The main bearing of a swivel stage needs a ring that holds its outer race down. Heights are from the deck's top face, on the swivel axis.

- Bearing: sealed on both sides, outer race Ø100, top face 10 mm below the deck's top. Only this race may be clamped.
- Deck: Ø100.6 bore, with a Ø122.4 recess 2 mm deep round it; six Ø4.5 holes on Ø110 let the screws through.
- Housing under the deck: Ø100 bore round the race, up to 5.5 below the deck's top; six M4 threads on Ø110.
- A hub rim of Ø91 turns inside the ring, and no dirt should fall past it into the bearing. Nothing may rub.
- A plate on the hub sweeps over the ring, 7 mm above the deck.

The stage sees 500 N of thrust and 50 N·m of tilt, up to 386 N at the worst screw. Cleanroom air. 150 rings a year.

The screws must press on the race and on nothing else. So a Ø99.86 spigot, 8.3 mm long, reaches down to the bearing, while the Ø122 flange stops 0.3 mm short of the recess's floor.

The bore is Ø92. Round the Ø91 rim that leaves a 0.5 mm gap, which keeps coarse dirt off the bearing without contact. Finer dirt can fall through; the bearing's own seals stop it.

The flange stands 5 mm above the deck, 2 mm under the sweeping plate. Its 6.7 mm thickness takes 4.4 mm counterbores that sink the M4 heads and leaves 2.3 mm beneath them.

It is turned from 6061-T6, with spigot, flange and bore in one chucking so that the gap is even, then drilled on a mill and nickel-plated. A shallow relief, 1.5 mm deep over 52°, is milled in the top. The one screw head in it stands 1.1 mm out of the relief, but still 0.4 mm below the ring's top.

The model, in CadQuery:

```python
"""Retainer ring, the way up it sits in the stage.

z = 0 is the spigot's end, 10 mm below the deck's top. DECK and the levels worked out from it count from the stage's underside.
"""

import math
import cadquery as cq

CLEAR = {2.5: 2.9, 3: 3.4, 4: 4.5, 5: 5.5}  # ISO 273 medium
CBORE_D, CBORE_DEPTH = 8, 4.4  # for ISO 4762 M4
LEAD_IN = 0.5
RING_PLAY = 0.14


def polar(r, angle):
    return r * math.cos(math.radians(angle)), r * math.sin(math.radians(angle))


PLATE_T = 7
DECK = 140
CEILING = DECK - PLATE_T
RING_D, RING_PROUD, RING_SUNK, RING_BORE, RING_PCD = 122, 5, 2, 92, 110
RING_TOP, RING_SEAT = DECK + RING_PROUD, DECK - RING_SUNK
RING_RELIEF_ANGLE, RING_RELIEF_DEPTH = 26, 1.5
MAIN_OD = 100
MAIN_TOP = CEILING - 3
CLAMP_GAP = 0.3  # under the flange, so that the screws clamp the bearing's outer race alone
RING_FACE = RING_SEAT + CLAMP_GAP

ring = (
    cq.Workplane("XY")
    .circle((MAIN_OD - RING_PLAY) / 2)
    .extrude(RING_FACE - MAIN_TOP)
    .faces(">Z")
    .workplane()
    .circle(RING_D / 2)
    .extrude(RING_TOP - RING_FACE)
    .faces(">Z")
    .workplane()
    .hole(RING_BORE)
)

ring = (
    ring.faces("<Z")
    .edges()
    .chamfer(LEAD_IN)
    .edges(cq.selectors.RadiusNthSelector(-1))
    .chamfer(LEAD_IN)
    .faces(">Z")
    .edges(cq.selectors.RadiusNthSelector(0))
    .chamfer(0.3)
)

top = RING_TOP - MAIN_TOP
wedge = [(0, 0), polar(200, 180 - RING_RELIEF_ANGLE), polar(200, 180 + RING_RELIEF_ANGLE)]
relief = cq.Workplane("XY", origin=(0, 0, top)).polyline(wedge).close().extrude(-RING_RELIEF_DEPTH)

result = (
    ring.cut(relief)
    .faces(">Z")
    .workplane(origin=(0, 0, top))
    .polarArray(RING_PCD / 2, 0, 360, 6)
    .cboreHole(CLEAR[4], CBORE_D, CBORE_DEPTH, RING_PROUD + RING_SUNK)
)
```
